A toy robot senses a hand before its chest with two infrared emitters and a receiver between them. They stand on one circuit board. This part must stop light from passing between them inside the chest.

Datum: the flat seat inside the chest, z outward, x sideways from the receiver, y up.
- Chest windows: 8.3 mm across at the seat, at x = −11, 0 and 11. The outer skin lies at about z = 6.6 in the middle and 5.4 at the sides, where it falls away outward by 0.2 mm per mm, steepening to about 0.3 at the windows' outer edges.
- Board face: z = −6.2, where the board is screwed onto three posts of the chest. Chest and board hold the part between them.
- Emitters: 5 mm lamps with a 5.8 mm collar, tips at z = 4.
- Receiver with its leads: within x ±2.5, y −2.3 to 5.9, up to z = −2.2. Its 4 mm lens reaches z = −0.2.
- Indoor use, no load beyond the clamping.
- 200,000 a year.

Light must be blocked all the way from board to skin, so each device gets a closed room and not just a fence. Black ABS is cheap to mould, and opaque to infrared if it is coloured with carbon black; many black dyes let infrared through, so the order must name the pigment.

A 1.2 mm plate lies on the chest seat and joins everything. Behind it, two round tubes with 6 mm bores surround the emitters' 5.8 mm collars. A rectangular well, 7 by 9.5 mm, takes the receiver and its bent leads. All three reach z = −6.3, 0.1 mm past the board's face, so the board bears on them before it meets the chest's posts, and clamps the part without screws or glue of its own. Walls that end level with the posts, at z = −6.2, aren't clamped: a part moulded slightly short is then loose and lets light creep under them.

In front, three hoods of 8 mm fill the 8.3 mm windows. They end at 6.7 and 5.8 mm, with the outer two cut at the skin's slope. The middle one finishes nearly flush, about 0.3 mm proud at most. The skin curves away from the flat cut of the outer two, which stand up to about 0.7 mm proud at their outer edges. Bores from 5.3 mm let the lamps through and open slightly outward.

Everything in front tapers forward and everything behind tapers backward, so the tool parts in the plate and needs no slides.

The part in CadQuery (millimetres):

```python
"""Sensor shroud."""

import cadquery as cq

DRAFT = 0.8
SEAT_Y = -26.6  # the seat inside the chest; this and BOARD_Y are measured along the toy's depth, minus being ahead
SENSOR_PITCH = 11
SENSOR_D = 8.2
HOODS = (6.7, 5.8)  # over the seat: the ends of the receiver's and the emitters' hoods, slightly proud of the chest
RECEIVER_WELL = (7, -3, 6.5)  # its width, and from where to where over the lens
BOARD_Y = -20.4
BOARD_SQUEEZE = 0.1  # the rear walls stand this much past the board's face, so that it bears on them before its posts


def pin(x, w0, w1, d, draft):
    """A round pin, d across at height w0 and growing toward w1 by the draft."""
    return cq.Workplane("XY", origin=(x, 0, w0)).circle(d / 2).extrude(w1 - w0, taper=-draft)


def block(y, w0, w1, width, height, r, draft=0):
    """A block with round corners, of the given size at height w0 and growing toward w1 by the draft."""
    outline = cq.Sketch().rect(width, height).vertices().fillet(r)
    return cq.Workplane("XY", origin=(0, y, w0)).placeSketch(outline).extrude(w1 - w0, taper=-draft)


def make_shroud():
    """Origin on the seat in the chest, Z outward. Each emitter and the receiver has a black room of its own, from the board, which clamps it, out to the skin."""
    deep, (wide, low, high) = BOARD_Y - SEAT_Y + BOARD_SQUEEZE, RECEIVER_WELL
    middle, tall = (low + high) / 2, high - low
    shroud = (
        cq.Workplane("XY")
        .slot2D(2 * SENSOR_PITCH + SENSOR_D + 2, SENSOR_D + 2)
        .extrude(-1.2)
        .union(block(middle, 0, -1.2, wide + 3, tall + 3, 2))
        .union(block(middle, -deep, -1, wide + 2.2, tall + 2.2, 1.7, DRAFT))
        .cut(block(middle, -1.2, -deep - 1, wide, tall, 0.6, DRAFT))
    )
    for k in (-1, 0, 1):
        x = k * SENSOR_PITCH
        mouth = cq.Plane(origin=(x, 0, HOODS[abs(k)]), xDir=(0, 1, 0), normal=(0.2 * k, 0, 1))
        hood = pin(x, 0, 9, SENSOR_D - 0.2, -0.6).cut(cq.Workplane(mouth).rect(30, 30).extrude(10))
        shroud = shroud.union(hood)
        if k:
            shroud = shroud.union(pin(x, -deep, -1, SENSOR_D + 0.2, DRAFT))
            shroud = shroud.cut(pin(x, -0.6, -deep - 1, 6, DRAFT))
        shroud = shroud.cut(pin(x, -1.3, 10, 5.3, DRAFT))
    return shroud


result = make_shroud()
```
